On a reagent dispenser, two plastic tubes are each gripped where they leave a valve core. A tube holder with a conical mouth is forced over the core's tapered nose; this part does the forcing, by hand. Distances are from the end of the core's thread.

- Core: M18 × 1.5 male thread, at least 8.8 mm long. Behind it, one core has a plain 18 mm land with a moulding stub up to 0.5 mm high.
- From 11.5 mm back there is a 20 mm spigot. The housing or a loose strap eye starts at least 14 mm back.
- Holder: a 15 mm tail with a 16.2 mm barb, whose outer face is 2.5 mm in front of the thread. It must be driven 0.5 mm towards the core, and turn to any angle when eased.
- 0.2 MPa in the 5 mm tube.
- Steam at 121 °C.
- 10,000 a year.

The pressure pushes the tube out with only 0.2 × 19.6 mm² = 4 N, so a hand-tightened plastic nut is enough. Polypropylene bears the steam, and the thread is moulded on a core that unscrews.

- A lip 2.5 mm thick with a 15.2 mm hole pulls on the holder's barb. The barb is 0.5 mm larger all round, so it snaps through. With the nut eased, the round tail turns in the hole.
- The M18 × 1.5 thread starts 5.2 mm in from the mouth and engages the core over about 8 mm.
- Before it the bore is relieved to 19.4 mm. That gives 0.7 mm over the plain land, enough to pass the 0.5 mm stub.
- The mouth is 20.3 mm wide and 2.7 mm deep. It covers the spigot. The lip's inner face is 15.7 mm from the mouth, so the mouth starts 15.7 − 2.5 = 13.2 mm back and the nut's thread 13.2 − 5.2 = 8 mm back. A housing 14 mm back and a core thread 8.8 mm long each leave 0.8 mm: the 0.5 mm of travel, and 0.3 mm to spare for moulding tolerance. This sets the nut's length at 18.2 mm. At 18.5 mm, both places would leave just the travel, and the nut could bottom before it clamps.
- The outside tapers from 23.5 mm and has 16 shallow flutes.

CAD program (FreeCAD, mm):

```python
"""Chuck nut. z = 0 is its mouth, 13.2 mm behind the end of the core's thread before tightening; z runs towards the lip."""

from math import radians, tan

import FreeCAD as App
import Part
from FreeCAD import Vector

GATE_ROOM = 0.7  # over the core's plain land, whose moulding stub stands up to 0.5 proud
CORE_D = 20
NUT_D, NUT_L, NUT_LIP, NUT_HOLE, NUT_THREAD, NUT_FLUTES = 23.5, 18.2, 2.5, 15.2, 18, 16  # the length leaves 0.3 to spare after the 0.5 of travel, so that it clamps before it bottoms
NUT_RELIEF = 5.2
Z = Vector(0, 0, 1)


def outline(*corners):
    """A face in the XZ plane through corners (u, v)."""
    points = [Vector(u, 0, v) for u, v in corners]
    return Part.Face(Part.makePolygon(points + points[:1]))


def rod(d, start, end):
    way = end - start
    return Part.makeCylinder(d / 2, way.Length, start, way)


def flutes(count, r, z, length, taper, d, depth):
    """Round grooves up a cone that narrows by taper from radius r at height z."""
    start = Vector(r + d / 2 - depth, 0, z)
    groove = rod(d, start, start + Vector(-tan(radians(taper)), 0, 1) * length)
    return [groove.rotated(Vector(), Z, 360 * (k + 0.5) / count) for k in range(count)]


r, lip, relief = NUT_D / 2, NUT_L - NUT_LIP, NUT_THREAD / 2 + GATE_ROOM
part = outline((CORE_D / 2 + 0.15, 0), (r, 0), (r - 0.9, NUT_L), (NUT_HOLE / 2, NUT_L), (NUT_HOLE / 2, lip), (NUT_THREAD / 2, lip),
               (NUT_THREAD / 2, NUT_RELIEF), (relief, NUT_RELIEF), (relief + 0.05, 2.7), (CORE_D / 2 + 0.1, 2.7)).revolve(Vector(), Z, 360)
rim = [e for e in part.Edges if isinstance(e.Curve, Part.Circle) and abs(e.Curve.Radius - (r - 0.9)) < 1e-4]
part = part.makeFillet(2.5, rim)
part = part.cut(flutes(NUT_FLUTES, r, 3, NUT_L, 2.8, 4, 0.45))

result = part
Part.show(result)
```
